Each end of a permanent-magnet rotor needs metal that can be drilled away to balance it.
- The piece is pressed on a steel shaft seat of 50.04 mm and rests against the rotor core.
- At the front, it fills the 8 mm between the core and the shaft's collar.
- The magnets end level with the core. They lie between 81 and 91 mm in diameter, and their flux must not be led away at the ends.
- The stator bore is 93 mm.
- The rotor runs at 4,600 rpm and may reach about 120 °C.
- 6,000 pieces a year.

Steel beside the magnets would short part of their flux, so the ring is aluminium, 6061-T6, which also drills quickly. It is turned from thick tube, parted off and faced.

Aluminium grows more than the shaft. Over 100 K a 50 mm fit loses about 0.06 mm, so the bore is 49.95, which is 0.09 tight cold and still about 0.03 tight hot.

The thickness is the 8 mm between core and collar. The outside is 88 mm, which puts metal far out, where each drilled gram counts most, and is still 1.5 mm inside the magnets' outer radius. That leaves some 90 g to drill into. All edges have a 0.5 mm chamfer, so the ring starts squarely on the seat from either face.

The part in build123d (millimetres):

```python
"""Balance ring. Pressed up against the stack, and spot-drilled as each rotor needs."""

from build123d import *

LEAD = 0.5  # lead-in chamfers
PRESS = 0.04
HOT_PRESS = 0.09  # aluminium rings on the steel shaft, which ease as they warm
CORE_BORE = 50
BALANCE_D, BALANCE_T, BALANCE_BORE = 88, 8, CORE_BORE + PRESS - HOT_PRESS


def turned(profile, rounds=()):
    """The solid that a closed profile sweeps about Z; rounds: (radius, corners) to fillet."""
    with BuildPart() as solid:
        with BuildSketch(Plane.XZ) as section:
            Polygon(*profile, align=None)
            for radius, corners in rounds:
                fillet([section.vertices().sort_by_distance((*corner, 0))[0] for corner in corners], radius)
        revolve(axis=Axis.Z)
    return solid.part


def ring(inner, outer, z0, z1):
    return turned([(inner, z0), (outer, z0), (outer, z1), (inner, z1)])


with BuildPart() as balance:
    add(ring(BALANCE_BORE / 2, BALANCE_D / 2, 0, BALANCE_T))
    chamfer(balance.edges().filter_by(GeomType.CIRCLE), LEAD)

result = balance.part
```
